Under the 1.52 mm aluminium floor of a drone's hub hangs a petrol generator set of 4.1 kg that runs at 9,000 to 12,000 rpm, and each of two such parts takes half of it across to firm points. Along its length, from the hub's centre, the firm points are M3 bolts that come down through the floor at ±132.7 mm, with nuts that must be reached from below. Two rubber mounts sit at +25 and −60 mm, each on an M5 screw from above inside an 8 mm sleeve that is clamped upward. A 3 g landing adds up to 60 N on each part, and 80 are made a year.

Stiffness matters here, since 60 N hardly stresses anything but a limp support would shake with the engine. An extruded 6061 box tube of 20 × 15 × 1.5 mm has a second moment of area of about 3,170 mm⁴. A 100 mm wide strip of the floor has 29 mm⁴. Stock tube only needs sawing and drilling.

The tube is 280 mm long on top, which takes the upper wall just past the bolts. Both ends are mitred at 60 degrees from upright, so the lower wall stops at 114 mm and the nuts at 132.7 mm lie open to a spanner from below.

At each rubber mount the lower wall has an 8.1 mm hole and the upper one only 5.5 mm. The sleeve passes the first and bears on the second, so tightening the M5 screw clamps upper wall and floor together and can't crush the tube.

The part in FreeCAD (millimetres):

```python
"""Engine bearer. Seats two rubber mounts and takes their shaking to two firm points; z = 0 on the underside of the hub's floor.

The mounts' sleeves pass its lower wall and bear on its upper one, and the mitres leave its nuts open from below."""

import math
import FreeCAD as App
import Part
from FreeCAD import Vector

ARM_ANGLES = [-30 + 60 * k for k in range(6)]
CLEAR = {3: 3.4, 4: 4.5, 5: 5.5}
ROOT_CLAMP_RADII = [140, 198]
ROOT_BOLT_Y = 23
BEARER_L, BEARER_W, BEARER_H, BEARER_WALL, BEARER_CORNER, BEARER_MITRE = 280, 20, 15, 1.5, 0.5, 60  # extruded box tube under the hub's floor
MOUNTS_X, SLEEVE_HOLE = (25, -60), 8.1


def polar(radius, degrees):
    return radius * math.cos(math.radians(degrees)), radius * math.sin(math.radians(degrees))


def turned(point, degrees):
    """A point of the plane, turned about the origin."""
    c, s = polar(1, degrees)
    return point[0] * c - point[1] * s, point[0] * s + point[1] * c


BEARER_ENDS = [(1, -1), (0, 1), (3, 1), (4, -1)]  # the drone's arm, and the side of it, at which each M3 bolt comes down; two bolts carry each bearer
BEARER_BOLTS = [turned((ROOT_CLAMP_RADII[0], ROOT_BOLT_Y * s), ARM_ANGLES[k]) for k, s in BEARER_ENDS]
BEARER_BOLT_X = BEARER_BOLTS[0][0]

top = BEARER_L / 2
bottom = top - BEARER_H * math.tan(math.radians(BEARER_MITRE))

bearer = Part.makeBox(BEARER_L, BEARER_W, BEARER_H, Vector(-top, -BEARER_W / 2, -BEARER_H))
bearer = bearer.makeFillet(BEARER_CORNER, [e for e in bearer.Edges if e.Length > BEARER_L / 2])
bearer = bearer.cut(Part.makeBox(BEARER_L, BEARER_W - 2 * BEARER_WALL, BEARER_H - 2 * BEARER_WALL,
                                 Vector(-top, -BEARER_W / 2 + BEARER_WALL, -BEARER_H + BEARER_WALL)))

outline = Part.makePolygon([
    Vector(-bottom, -BEARER_W, -BEARER_H),
    Vector(bottom, -BEARER_W, -BEARER_H),
    Vector(top, -BEARER_W, 0),
    Vector(-top, -BEARER_W, 0),
    Vector(-bottom, -BEARER_W, -BEARER_H),
])
bearer = bearer.common(Part.Face(outline).extrude(Vector(0, 2 * BEARER_W, 0)))

holes = [Part.makeCylinder(CLEAR[3] / 2, BEARER_H, Vector(x, 0, -BEARER_H)) for x in (-BEARER_BOLT_X, BEARER_BOLT_X)]
for x in MOUNTS_X:
    holes.append(Part.makeCylinder(CLEAR[5] / 2, BEARER_H, Vector(x, 0, -BEARER_H)))
    holes.append(Part.makeCylinder(SLEEVE_HOLE / 2, BEARER_WALL, Vector(x, 0, -BEARER_H)))
for hole in holes:
    bearer = bearer.cut(hole)

result = bearer.removeSplitter()
Part.show(result)
```
